On the end face of a worm housing (the datum, 126 x 120 mm), this cap closes a 100 mm bore, presses on a bearing's outer ring 9 mm inside the face, and passes up to 338 kN of outward thrust to eight M12 threads in the face, on a 121 mm circle at 31 and 51 degrees from the long axis in each quarter. It also carries the motor, whose flat flange must sit 33 mm outside the face, with an 82.55 mm pilot and two M12 bolts 106.4 mm apart along the long axis, reacting 1,000 N m; the worm's 55 mm nose ends 8 mm outside the face and needs an 85 x 55 x 8 mm shaft seal. It works outdoors, must keep grease in and rain out, and 1,500 are needed a year.

Thrust goes in at a narrow ring and out at eight screws, so I want a thick, plain block. C45 flat bar, milled and bored, gives that without a pattern or die.

The flange is 33 mm thick, set by the motor's seat. The screw heads sink 12.5 mm so that the motor sits flat, which leaves 20.5 mm under them for 42 kN a screw.

A 99.95 mm spigot reaches 9 mm in to the bearing. Its weakest section is at the O-ring groove, 96 mm outside and 85 inside: 338,000/1,564 = 216 MPa, which C45 carries.

The pilot bore is 82.6 mm and runs right through. From the other side an 85 mm recess, 12 mm deep, takes the shaft seal, and the step between the two bores stops it.

The motor's threads are 20 mm deep and blind, so water can't follow them to the joint. At 1,000 N m each bolt takes 9.4 kN sideways.

CAD program (OpenSCAD, mm):

```openscad
// Motor cap.

$fn = 192;
eps = 0.01;

EDGE = 1;
BREAK = 0.4;  // on the cut edges and the mouths of holes that a hand meets
SHOULDER = 140;
CUP_D = 100;
CONE_WIDTH = 30;
ROW_STEP = 33;
CUP_BACK = SHOULDER + ROW_STEP + CONE_WIDTH;
SEAL_RAMP = 20;
CAP_SEAL_D = 85;
MOTOR_RECESS = 12;
O_GROOVE_D = 96;
O_GROOVE_WIDTH = 3.4;
O_GROOVE_AT = 4.5;
HALF_LENGTH = 212;
BLOCK_W = 126;
BLOCK_H = 120;
BLOCK_R = 5;
MOTOR_CAP = 33;
SPIGOT = HALF_LENGTH - CUP_BACK;
SPIGOT_PLAY = 0.05;
CAP_CIRCLE = 121;
CAP_ANGLES = [31, 51];
CAP_SCREW = 12;
CAP_CLEAR = 13;
CAP_SINK = 19;
CAP_SINK_DEPTH = 12.5;
CAP_CORE = 10.2;
CAP_HOLES = [for (s = [[1, 1], [-1, 1], [-1, -1], [1, -1]], a = CAP_ANGLES)
    [s[0] * CAP_CIRCLE / 2 * cos(a), s[1] * CAP_CIRCLE / 2 * sin(a)]];
PILOT = 82.6;
MOTOR_BOLTS = 106.4;
MOTOR_THREAD = 20;
MOTOR_DRILL = 26;
MOTOR_HOLES = [[MOTOR_BOLTS / 2, 0], [-MOTOR_BOLTS / 2, 0]];

// The room of a tapped hole that runs down from z = 0 and ends in the drill's point; its mouth has its edge broken.
module drilled(d, thread, core, depth) {
    rotate_extrude()
        polygon([
            [0, eps],
            [d / 2 + BREAK + eps, eps],
            [d / 2, -BREAK],
            [d / 2, -thread],
            [core / 2, -thread],
            [core / 2, -depth],
            [0, -depth - core / 2 / tan(59)]
        ]);
}

// A block on z = 0 with rounded corners and broken edges at both ends.
module flange(thickness) {
    hull()
        for (x = [-1, 1], y = [-1, 1])
            translate([x * (BLOCK_W / 2 - BLOCK_R), y * (BLOCK_H / 2 - BLOCK_R), 0]) {
                cylinder(r = BLOCK_R - BREAK, h = thickness);
                translate([0, 0, BREAK])
                    cylinder(r = BLOCK_R, h = thickness - 2 * BREAK);
            }
}

// The spigot, from its end to the flange, which is z = 0.
module spigot_body(length) {
    r = (CUP_D - SPIGOT_PLAY) / 2;
    rotate_extrude()
        polygon([
            [0, -length],
            [r - EDGE / 2, -length],
            [r, 1.5 * EDGE - length],
            [r, BREAK],
            [0, BREAK]
        ]);
}

module o_groove() {
    translate([0, 0, -O_GROOVE_WIDTH / 2])
        difference() {
            cylinder(r = CUP_D / 2 + EDGE, h = O_GROOVE_WIDTH);
            translate([0, 0, -eps])
                cylinder(d = O_GROOVE_D, h = O_GROOVE_WIDTH + 2 * eps);
        }
}

// The recess, up from the spigot's end, with a lead-in for the seal.
module seal_recess(depth) {
    r = CAP_SEAL_D / 2;
    rotate_extrude()
        polygon([
            [0, -eps],
            [r + EDGE / 2, -eps],
            [r + EDGE / 2, 0],
            [r, EDGE / 2 / tan(SEAL_RAMP)],
            [r, depth],
            [0, depth]
        ]);
}

// A sunk screw's hole through the flange, with its mouth's edge broken.
module screw_hole(thickness) {
    translate([0, 0, -eps])
        cylinder(d = CAP_CLEAR, h = thickness);
    translate([0, 0, thickness - CAP_SINK_DEPTH])
        cylinder(d = CAP_SINK, h = CAP_SINK_DEPTH + eps);
    translate([0, 0, thickness - BREAK])
        cylinder(r1 = CAP_SINK / 2, r2 = CAP_SINK / 2 + BREAK + eps, h = BREAK + eps);
}

// A flange on z = 0 with eight sunk screws, and a spigot with an O-ring groove that presses the bearing cup.
module cap(thickness, spigot, recess) {
    difference() {
        union() {
            flange(thickness);
            spigot_body(spigot);
        }
        translate([0, 0, O_GROOVE_AT - spigot])
            o_groove();
        translate([0, 0, -spigot])
            seal_recess(recess);
        for (p = CAP_HOLES)
            translate(p)
                screw_hole(thickness);
    }
}

difference() {
    cap(MOTOR_CAP, SPIGOT, MOTOR_RECESS);
    translate([0, 0, -SPIGOT - eps])
        cylinder(d = PILOT, h = SPIGOT + MOTOR_CAP + 2 * eps);
    translate([0, 0, MOTOR_CAP - EDGE])
        cylinder(r1 = PILOT / 2, r2 = PILOT / 2 + EDGE + eps, h = EDGE + eps);
    for (p = MOTOR_HOLES)
        translate([p[0], p[1], MOTOR_CAP])
            drilled(CAP_SCREW, MOTOR_THREAD, CAP_CORE, MOTOR_DRILL);
}
```
